- Carries two ball bearings at the centre of a small track wheel; 1,000 needed a year.
- Datum: mid-width of the wheel, on its axis.
- Bearings: 4 x 9 x 4 mm, outer faces at ±10.5 mm. Inner ring 5.6 mm outside.
- A 13 mm long, 6 mm tube stands between the inner rings. An M4 axle screw clamps rings and tube together; that force must not pass through the balls.
- Two side discs, 2 mm thick with 11.2 mm bores, have their inner faces at ±8.5 mm. Screws and 17 mm standoffs pull them together.
- The three standoffs are hexagons, 5 mm across flats, centred 9.5 mm from the axis.
- Load: 87 N radial, 21 N sideways. Dust.
- Assemblers must be able to tell the ends apart if they differ.

The tube, not the hub, must set the distance between the bearings. So the two seats differ. One is 8.988 mm and 4 mm deep, and its bearing is pressed to the shoulder. The other is 9.008 mm and 4.2 mm deep, and its bearing slides in until it meets the tube. The shoulders are 12.8 mm apart and the tube is 13 mm, so the second outer ring never bottoms and the clamp force stays in the inner rings.

I turn it from 6061-T6 bar, which holds these bores and is light. The 13 mm body is 17 mm long, like the standoffs, and clears them by 0.5 mm with a flat turned inward, or 0.1 mm with a corner. An 11 mm pilot at each end centres a disc and leaves 1 mm of wall round the bearing.

The 7.6 mm through bore leaves shoulders that can touch only the outer rings. A groove, 2 mm wide and 0.5 mm deep, marks the pressed end. Both ends have 0.3 mm lead-ins.

The model, in CadQuery:

```python
"""Wheel hub. A pilot for each disc, and two seats for 684 bearings; the sliding one lets the axle's clamp pass through the tube, not the balls."""

import cadquery as cq

SHEET = 2
LEAD_IN = 0.3
WHEEL_GAP = 17
WHEEL_WIDTH = WHEEL_GAP + 2 * SHEET
HUB_D, HUB_PILOT, HUB_BORE = 13, 11, 7.6
BEARING_D = 9
BEARING_WIDTH = 4
SEATS = {"pressed": (BEARING_D - 0.012, BEARING_WIDTH), "sliding": (BEARING_D + 0.008, BEARING_WIDTH + 0.2)}  # bore, depth
MARK_Z, MARK_WIDTH, MARK_DEPTH = -4, 2, 0.5  # a groove round the hub marks its pressed end

mark = (
    cq.Workplane("XY", origin=(0, 0, MARK_Z))
    .circle(HUB_D / 2)
    .circle(HUB_D / 2 - MARK_DEPTH)
    .extrude(MARK_WIDTH / 2, both=True)
)
hub = (
    cq.Workplane("XY")
    .cylinder(WHEEL_GAP, HUB_D / 2)
    .cut(mark)
    .union(cq.Workplane("XY").cylinder(WHEEL_WIDTH, HUB_PILOT / 2))
)
for end, (bore, depth) in zip(("<Z", ">Z"), SEATS.values()):
    hub = hub.faces(end).workplane().cboreHole(HUB_BORE, bore, depth)
hub = hub.faces("<Z or >Z").edges().chamfer(LEAD_IN)

result = hub
```
